- Base of a post that holds the guide bar above a mill's rolls. There is one on each frame, left and right, so 120 a year.
- Datum: the middle of the post (x outward from the rolls, y along the frame) and the top of the frame.
- Post: an upright plate, 25 mm in x and 100 mm in y, joined to the foot for good. The bar lies 323 mm above the frame.
- Frame: its top runs from x = -42 to 68 mm. Two M10 threads, 22 mm deep, are at x = 40, y = ±28 mm. A grease nipple stands about 86 mm from the middle in y, on the front side.
- Load: half the bar with its hangers and guides, about 10 kg: (3 + 2 × 4.5 + 2 × 3.8) / 2. The stock pushes both guides outward alike, and stops on the frames and the bar between the guides take that.
- Operators wipe the frame's top clean and lean on the bar.

The post is a plate on edge and can't be bolted down by itself, so it gets a foot that is welded to it and screwed to the frame.

The foot is 84 x 116 x 15 mm, laser cut from S235, which welds well to the post. It stands 8 mm out at both narrow ends of the post and 11.5 mm out on the side toward the rolls, as a ledge for the weld. On the outer side it runs on to 60 mm for the screws.

Both screws lie on that outer side. A 16 mm M10 head at x = 40 mm is 19.5 mm from the post's face, clear of the weld and open to a key from above. The holes are 11 mm, drilled after cutting, and the 1 mm of play lets both posts be lined up on the bar.

The foot stays inside the frame's edges and about 28 mm short of the nipple's centre. Since it is symmetrical in y, the same piece, turned round, fits the other frame.

The part in FreeCAD (millimetres):

```python
"""Guide foot."""

import FreeCAD as App
import Part
from FreeCAD import Vector

GUIDE_POST = (25, 100)
GUIDE_FOOT_T, GUIDE_FOOT_SCREWS = 15, [(40, -28), (40, 28)]
CLEAR = {4: 4.5, 5: 5.5, 6: 6.6, 8: 9, 10: 11, 12: 13.5, 16: 17.5, 20: 22}


def make_guide_foot():
    width = GUIDE_POST[1] + 16
    foot = Part.makeBox(60 + 24, width, GUIDE_FOOT_T, Vector(-24, -width / 2, 0))
    upright = [e for e in foot.Edges if e.BoundBox.ZLength > GUIDE_FOOT_T / 2]
    foot = foot.makeFillet(4, upright)
    holes = [Part.makeCylinder(CLEAR[10] / 2, GUIDE_FOOT_T, Vector(x, y, 0)) for x, y in GUIDE_FOOT_SCREWS]
    return foot.cut(holes)


result = make_guide_foot()
Part.show(result)
```
